Needed: a bumper that keeps one propeller of a 75 g quadcopter off walls, 80,000 a year. All sizes are from the motor axis at the arm's top face, x outward along the arm.

- The propeller is 65 mm across; blades and hub lie between z = 7.6 and 15.
- The arm ends in a ring 1.5 mm thick, outer radius 8.8, with a lobe of radius 2.2 at x = 9.2. At ±y it has notches to radius 8.2, 10 mm wide. The arm itself is 6.5 mm wide, toward -x.
- A 1.7 x 8 mm self-tapping screw comes down through the lobe.
- A rubber motor mount fills the ring: 14.8 mm across above it, 12.6 mm below.
- Two 0.7 mm leads run under the arm.
- It goes on and off from below with the motor in place.
- Only the outward sides need cover. Stay within 55 mm of the axis and above the floor at z = -17.5.
- Bumps come at 1.5 m/s, 0.08 J.

Repeated bumps and snap hooks both call for a tough plastic, so this is polycarbonate, injection moulded.

Three spokes, 45 degrees apart, run low under the blades, about 1.5 mm wide, and then turn up, widening to 1.8 mm, to a rim of 1.5 x 2 mm whose top is at z = 16.5. The middle spoke stands about 5 mm outside the blade tips, the corner ones about 11 mm. Whether 5 mm is enough for a corner-on bump needs a test.

The hub cups the ring with 0.2 mm of play and has a 3 mm slot under the arm, so it passes the leads. At each side a U-shaped spring goes down as a skirt and comes up inside as a 1 mm hook. Its barb overlaps the notch by 0.5 mm. Taken as a flat strip 6.9 mm long, the hook strains 1.5 x 1 x 0.5 / 6.9² = 1.6 %; its curve raises that, while the skirt's give lowers it. The screw bites 6.5 mm into a boss and locks the guard on.

The model, in build123d:

```python
"""Guard."""

import functools
import math
from build123d import *

DRAFT = 1
SHUT_OFF = 3  # lean of the edges along which the halves of a mould shut on each other
SHUT_LEAN = math.tan(math.radians(SHUT_OFF))
SCREW_L = 8
PILOT_D = 1.35
PILOT_LEAD = 0.3
PLATE_T = 1.5
ARM_W = 6.5
RING_R = 8.8
NOTCH_R = 8.2
GUARD_SCREW_AT, LOBE_R = 9.2, 2.2
BEAD_D = 12.6
RIM_R, RIM_ARC_R, RIM_CORNER_R, RIM_END = 39.5, 88, 11, 1.8
RIM_W, RIM_H, RIM_TOP = 1.5, 2, 16.5
SPOKE_ANGLE, SPOKE_W, SPOKE_EDGE, RIM_BLEND = 45, 1.8, 0.45, 2
ROOT_BLEND, MIDDLE_ROOT, CORNER_ROOT = 2.5, 11.6, 10.4  # the spokes flare into the hub, and the flares end at these radii
SPOKE_TOP = [(9.5, -0.4), (21, 0.8), (31, 2.8), (38, 5), (42, 7.6), (43.7, 11.5), (44.2, RIM_TOP - RIM_H)]  # radius and height on a corner spoke
SPOKE_UNDER = [(9.5, -2.5), (21, -1.2), (31, 0.7), (38.5, 2.9), (44, 5.8), (45.7, 10.5), (46.2, RIM_TOP - RIM_H + 0.5)]
GUARD_HUB = [(12.6, 0), (11.9, 2.4), (5.6, 10.4), (-5.6, 10.4), (-10.3, 4.4)]
LOOP_R, GUARD_WALL, GUARD_FLOOR, GUARD_TOP, GUARD_PLAY = 11.8, 1, 1.2, -0.1, 0.2
FLOOR_BORE = BEAD_D + 0.8
SKIRT_FOOT, SKIRT_TAPER, SKIRT_ROOT_W = -7.7, 0.4, 11
HOOK_W, HOOK_TOP, BARB, BARB_Z, HOOK_GAP = 7.2, 2.6, 0.6, 0.2, 1
GUARD_BOSS_D, GUARD_BOSS_FOOT = 4, -SCREW_L - 0.3
LEAD_GAP = 3  # the hub is open under the arm, so that it goes on and off past the motor's leads
GUARD_PARTING = -PLATE_T - 0.2
DOWN = (Align.CENTER, Align.CENTER, Align.MAX)


def both_sides(half):
    """A closed outline from its half at +y."""
    return [*half, *((x, -y) for x, y in reversed(half) if y)]


def ring_outline(play=0.0):
    """The end of an arm: a ring with a lobe for the guard's screw."""
    with BuildSketch() as ring:
        Circle(RING_R + play)
        with Locations((GUARD_SCREW_AT, 0)):
            Circle(LOBE_R + play)
        fillet(ring.vertices().filter_by(lambda v: abs(v.Y) > 0.5), 6)
    return ring.sketch


def rim_line(grow=0.0):
    """The rounded square whose outer three sides the rim follows."""
    with BuildSketch() as line:
        Rectangle(4 * RIM_R, 4 * RIM_R)
        for x, y in ((1, 0), (0, 1), (-1, 0), (0, -1)):
            with Locations(Location(((RIM_R - RIM_ARC_R) * x, (RIM_R - RIM_ARC_R) * y), math.degrees(math.atan2(y, x)) + 180)):
                Circle(RIM_ARC_R + grow, mode=Mode.INTERSECT)
        fillet(line.vertices(), RIM_CORNER_R + grow)
    return line.sketch


@functools.cache
def corner_reach():
    return (Rot(0, 0, SPOKE_ANGLE) * rim_line()).bounding_box().max.X


def spoke_radius(r, reach):
    """A radius of the corner spoke, on a spoke that meets the rim at reach."""
    root, knee = SPOKE_TOP[0][0], SPOKE_TOP[-3][0]
    return r - (corner_reach() - reach) * min((r - root) / (knee - root), 1)


def spoke(reach, root):
    top, under = ([(spoke_radius(r, reach), z) for r, z in line] for line in (SPOKE_TOP, SPOKE_UNDER))
    low, head = SPOKE_UNDER[0][1], (reach - RIM_W / 4, RIM_TOP - 0.4)
    with BuildPart() as body:
        with BuildSketch(Plane.XZ):
            with BuildLine():
                Spline(*top)
                Spline(*under)
                Line(top[0], under[0])
                Polyline(top[-1], head, under[-1])
            make_face()
        extrude(amount=ROOT_BLEND + 0.3, both=True)
        with BuildSketch(Plane.XY.offset(RIM_TOP)) as plan:
            Rectangle(2 * reach, SPOKE_W, align=(Align.MIN, Align.CENTER))
            Rectangle(root, 4 * ROOT_BLEND, align=(Align.MIN, Align.CENTER))
            fillet(plan.vertices().filter_by(lambda v: abs(v.X - root) < 0.01 and abs(v.Y) < SPOKE_W), ROOT_BLEND)
        extrude(amount=low - 1 - RIM_TOP, taper=0.6 * DRAFT, mode=Mode.INTERSECT)
        fillet(body.edges().filter_by(lambda e: e.length > 20), SPOKE_EDGE)
    return body.part


def rim_blend():
    """A corner spoke flares into the rim above it."""
    reach, foot = corner_reach(), RIM_TOP - RIM_H
    with BuildPart() as blend:
        with BuildSketch(Plane.XY.offset(foot + 0.3)):
            with Locations((reach - RIM_CORNER_R, 0)):
                Circle(RIM_CORNER_R + RIM_W / 2 - 0.3)
                Circle(RIM_CORNER_R - RIM_W / 2 + 0.1, mode=Mode.SUBTRACT)
        extrude(amount=-RIM_BLEND - 0.3, taper=2 * DRAFT)
        with BuildSketch(Plane.YZ.offset(reach)) as flare:
            with Locations((0, foot + 0.1)):
                Rectangle(SPOKE_W - 0.2, 2 * RIM_BLEND, align=(Align.CENTER, Align.MAX))
                Rectangle(SPOKE_W + 2 * RIM_BLEND + 0.2, 1, align=(Align.CENTER, Align.MIN))
            fillet(flare.vertices().filter_by(lambda v: abs(v.X) < SPOKE_W and v.Y > foot), RIM_BLEND)
        extrude(amount=RIM_W, both=True, mode=Mode.INTERSECT)
    return blend.part


HOOK_R = NOTCH_R + 0.1
U_FLOOR = SKIRT_FOOT + GUARD_WALL


def hook_gap():
    """The slit between a hook and its skirt, as a half section."""
    inner, outer = HOOK_R + GUARD_WALL, LOOP_R - GUARD_WALL
    with BuildSketch() as gap:
        Polygon((inner + 0.1, U_FLOOR), (outer - SKIRT_TAPER + 0.05, U_FLOOR), (outer, GUARD_PARTING), (outer, HOOK_TOP + 1), (inner - 0.08, HOOK_TOP + 1), align=None)
        fillet(gap.vertices().group_by(Axis.Y)[0], 0.45)
    return gap.sketch


def hook_outline():
    """A hook seen from outside: widest at the parting, and tapering to its foot and its top."""
    foot = SKIRT_FOOT - 1
    with BuildSketch() as outline:
        Polygon(*((x, z) for z, x in both_sides([(foot, HOOK_W / 2 - SHUT_LEAN * (GUARD_PARTING - foot)), (GUARD_PARTING, HOOK_W / 2), (HOOK_TOP + 1, HOOK_W / 2 - 0.4)])), align=None)
    return outline.sketch


def skirt_outline():
    """A skirt seen from outside: it flares from the hook's foot into the hub."""
    with BuildSketch() as outline:
        Polygon(*((x, z) for z, x in both_sides([(U_FLOOR + 0.6, HOOK_W / 2 - 0.3), (-PLATE_T - GUARD_FLOOR - 0.5, SKIRT_ROOT_W / 2 - 0.6), (GUARD_PARTING, SKIRT_ROOT_W / 2 - 0.4)])), align=None)
    return outline.sketch


def spring_hook():
    """A U spring at +y: the skirt goes down from the loop, and the hook comes up inside it and catches over the plate."""
    gap, inner, taper, flare = hook_gap(), HOOK_R + GUARD_WALL, hook_outline(), skirt_outline()
    with BuildPart() as hook:
        with BuildSketch(Plane.XZ) as section:
            Polygon((HOOK_R + 0.1, SKIRT_FOOT), (LOOP_R - SKIRT_TAPER, SKIRT_FOOT), (LOOP_R, GUARD_PARTING), (inner + 0.3, GUARD_PARTING), (inner + 0.3, HOOK_TOP),
                    (HOOK_R + 0.2, HOOK_TOP), (HOOK_R - BARB, BARB_Z + 0.55), (HOOK_R - BARB, BARB_Z), (HOOK_R, BARB_Z), align=None)
            fillet(section.vertices().group_by(Axis.Y)[0], 0.9)
            add(gap, mode=Mode.SUBTRACT)
        revolve(axis=Axis.Z, revolution_arc=180)
        with BuildSketch(Plane.XZ):
            add(taper)
        extrude(amount=-2 * LOOP_R, mode=Mode.INTERSECT)
    with BuildPart() as skirt:
        with BuildSketch(Plane.XZ):
            Polygon((LOOP_R - GUARD_WALL - SKIRT_TAPER, SKIRT_FOOT), (LOOP_R - SKIRT_TAPER, SKIRT_FOOT), (LOOP_R, GUARD_PARTING), (LOOP_R - GUARD_WALL, GUARD_PARTING), align=None)
        revolve(axis=Axis.Z, revolution_arc=180)
        with BuildSketch(Plane.XZ):
            add(flare)
        extrude(amount=-2 * LOOP_R, mode=Mode.INTERSECT)
        add(hook.part)
    return skirt.part


@functools.cache
def make_guard():
    outer, inner, seat = rim_line(RIM_W / 2), rim_line(-RIM_W / 2), ring_outline(GUARD_PLAY)
    middle, corner, blend, hook = spoke(RIM_R, MIDDLE_ROOT), spoke(corner_reach(), CORNER_ROOT), rim_blend(), spring_hook()
    with BuildPart() as rim:
        with BuildSketch(Plane.XY.offset(RIM_TOP - RIM_H)):
            add(outer)
            add(inner, mode=Mode.SUBTRACT)
            with Locations((RIM_END, 0)):
                Rectangle(2 * RIM_R, 3 * RIM_R, align=(Align.MIN, Align.CENTER), mode=Mode.INTERSECT)
        extrude(amount=RIM_H)
        fillet(rim.edges().filter_by(GeomType.CIRCLE), 0.35)
    with BuildPart() as guard:
        with BuildSketch(Plane.XY.offset(GUARD_TOP)) as hub:
            Polygon(*both_sides(GUARD_HUB), align=None)
            with BuildSketch(mode=Mode.PRIVATE) as loops:
                Circle(LOOP_R)
                Rectangle(SKIRT_ROOT_W, 3 * LOOP_R, mode=Mode.INTERSECT)
            add(loops.sketch)
        extrude(amount=-GUARD_TOP - PLATE_T - GUARD_FLOOR)
        add(middle)
        for side in (1, -1):
            add([corner, blend], rotation=(0, 0, side * SPOKE_ANGLE))
        add(rim.part)
        with BuildSketch(Plane.XY.offset(-PLATE_T)):  # seat for the plate's ring, with a gap for the arm
            add(seat)
            Polygon((-RING_R + 3, ARM_W / 2 + 3.4), (-LOOP_R, ARM_W / 2 - 0.3), (-LOOP_R, 0.3 - ARM_W / 2), (-RING_R + 3, -ARM_W / 2 - 3.4), align=None)
        extrude(amount=2 * PLATE_T, mode=Mode.SUBTRACT)
        with BuildSketch():  # opening for the holder, and room for the hooks to spring
            Circle(LOOP_R - GUARD_WALL)
            Rectangle(HOOK_W + 2 * HOOK_GAP, 3 * LOOP_R, mode=Mode.INTERSECT)
            Circle(FLOOR_BORE / 2)
            Rectangle(LOOP_R, LEAD_GAP, align=(Align.MAX, Align.CENTER))
        extrude(amount=HOOK_TOP + 1, both=True, mode=Mode.SUBTRACT)
        with PolarLocations(0, 2):
            add(hook)
        with Locations((GUARD_SCREW_AT, 0, -PLATE_T)):
            Cone(GUARD_BOSS_D / 2 - 0.15, GUARD_BOSS_D / 2, -GUARD_BOSS_FOOT - PLATE_T, align=DOWN)
            CounterSinkHole(PILOT_D / 2, PILOT_D / 2 + PILOT_LEAD, SCREW_L, 90)
    return guard.part


result = make_guard()
```
